- Job: the body of a small servo motor. It holds the stator, lines up both rotor bearings and sheds heat.
- Datum: its front face, on the motor's axis.
- Front shield: a disc 52.47 h7, 5 mm long, pressed into the front end.
- Stator: steel, 54.08 mm across, from 16 to 66 mm. It must stay fixed against 4 Nm with the housing at 115 °C.
- Stator key: a 3 x 8 mm dowel, 27.5 mm off axis at 75°, ending at 66.3 mm. It must not fall inward.
- Rear housing: its face at 68.5 mm, its spigot 55.36 mm across and 2 mm long.
- Gearbox: its adapter ring lies flat on the front face. Liquid sealant closes this joint and the rear one.
- Four M3 tie screws run the full length at x ±26, y ±16.2.
- One side takes a flat label, 60 x 25 mm.
- Room: 66 mm square. Splashes and dust.
- 3,000 a year.

The section hardly changes along the length, and 3,000 a year pay for a die, so this is an extrusion in 6063-T6, sawn 1 mm over length and faced at both ends to 68.5 mm. The tie screws' holes are part of the section. They sit in ridges 38 mm wide, which also give the label its flat; between them the body is round, with a wall of only 1.9 mm over the stator.

All seats are bored in one chucking with the rear face, which squares the rear housing, so both bearings line up: 52.4 H7, 54 and 55.4 mm. The first step, at 16 mm, stops the stator.

At 115 °C the bore outgrows the steel by 54 x 11e-6 x 95 = 0.056 mm of the 0.08 mm grip. A band 10 mm long and 0.1 mm deep, with 2 mm ramps, therefore keeps a film of epoxy from being wiped off. The dowel's hole is drilled before boring. Its centre lies 0.5 mm outside the bore, so the opened hole still holds the dowel.

The model, in build123d:

```python
"""Motor housing. Z runs rearward along the motor's axis, and a station is a place on it; the front face lies at 55."""

import math
from build123d import *

EDGE = 0.3  # edge break
DRILL_POINT, JIG_POINT = 140, 118
DOWEL_D = 3
ADAPTER_REAR = 55
FRAME, ROUND_D, RIDGE, RIDGE_EDGE, RIDGE_FOOT = 58, 57.8, 38, 0.8, 2.5
HOUSING_REAR = 123.5
TIE_X = 26
TIE_Y = 16.2
TIE_HOLE = 3.4
TIE_SPOTS = [(sx * TIE_X, sy * TIE_Y) for sx in (1, -1) for sy in (1, -1)]
STATOR_D = 54
SHEET_T, SHEETS, STACK_FRONT = 0.5, 100, 71
STACK_L = SHEET_T * SHEETS
STACK_MIDDLE = STACK_FRONT + STACK_L / 2
HOUSING_BORE, REAR_PILOT_D, REAR_PILOT_AT = 52.4, 55.4, 121.3
BOND_L, BOND_DEPTH, BOND_RAMP = 10, 0.1, 2  # a shallow band in the stator's seat keeps its epoxy from being wiped off
BOND_FRONT, BOND_REAR = STACK_MIDDLE - BOND_L / 2, STACK_MIDDLE + BOND_L / 2
STATOR_PIN_R = 27.5
STATOR_PIN_ANGLE = 75
STATOR_PIN_DRILL = 11.5


def polar(radius, degrees):
    return radius * math.cos(math.radians(degrees)), radius * math.sin(math.radians(degrees))


def contour(start, steps, bore=False):
    """(radius, station) points of a turned face. A step is (diameter, its end, front chamfer, rear chamfer)."""
    points, way = [], 1 if bore else -1
    for d, end, front, rear in steps:
        points += [(d / 2 + way * front, start), (d / 2, start + front)] if front else [(d / 2, start)]
        points += [(d / 2, end - rear), (d / 2 + way * rear, end)] if rear else [(d / 2, end)]
        start = end
    return points


def half_section(outside, inside=None):
    """The face between two contours, for a revolve about Z; solid to the axis without the second."""
    inside = inside or [(0, outside[0][1]), (0, outside[-1][1])]
    return Face(Wire.make_polygon([(r, 0, z) for r, z in outside + inside[::-1]]))


def point_depth(d, point=DRILL_POINT):
    return d / 2 / math.tan(math.radians(point / 2))


def drilled(d, depth, point=DRILL_POINT):
    """The room of a blind hole from z = 0 downward."""
    return Solid.revolve(half_section([(d / 2, 0), (d / 2, -depth)], [(0, 0), (0, -depth - point_depth(d, point))]), 360, Axis.Z)


def motor_outline():
    """Four ridges on a round body."""
    with BuildSketch() as sketch:
        Circle(ROUND_D / 2)
        Rectangle(FRAME, RIDGE)
        Rectangle(RIDGE, FRAME)
        fillet([v for v in sketch.vertices() if math.hypot(v.X, v.Y) < FRAME / 2], RIDGE_FOOT)
        fillet([v for v in sketch.vertices() if math.hypot(v.X, v.Y) > FRAME / 2 + RIDGE_FOOT], RIDGE_EDGE)
    return sketch.sketch


HOUSING_INSIDE = contour(ADAPTER_REAR, [(HOUSING_BORE, STACK_FRONT, EDGE, 0), (STATOR_D, REAR_PILOT_AT, 0, EDGE), (REAR_PILOT_D, HOUSING_REAR, 0, 0)], bore=True)
BOND_BAND = [(STATOR_D / 2, BOND_FRONT - BOND_RAMP), (STATOR_D / 2 + BOND_DEPTH, BOND_FRONT), (STATOR_D / 2 + BOND_DEPTH, BOND_REAR), (STATOR_D / 2, BOND_REAR + BOND_RAMP)]
STATOR_PIN_SPOT = polar(STATOR_PIN_R, STATOR_PIN_ANGLE)


def housing_section():
    with BuildSketch() as sketch:
        add(motor_outline())
        with Locations(*TIE_SPOTS):
            Circle(TIE_HOLE / 2, mode=Mode.SUBTRACT)
    return sketch.sketch


with BuildPart() as part:
    extrude(Pos(0, 0, ADAPTER_REAR) * housing_section(), HOUSING_REAR - ADAPTER_REAR)
    revolve(half_section(HOUSING_INSIDE), Axis.Z, mode=Mode.SUBTRACT)
    revolve(half_section(BOND_BAND), Axis.Z, mode=Mode.SUBTRACT)
    with Locations((*STATOR_PIN_SPOT, HOUSING_REAR)):
        add(drilled(DOWEL_D, STATOR_PIN_DRILL, JIG_POINT), mode=Mode.SUBTRACT)

result = part.part
```
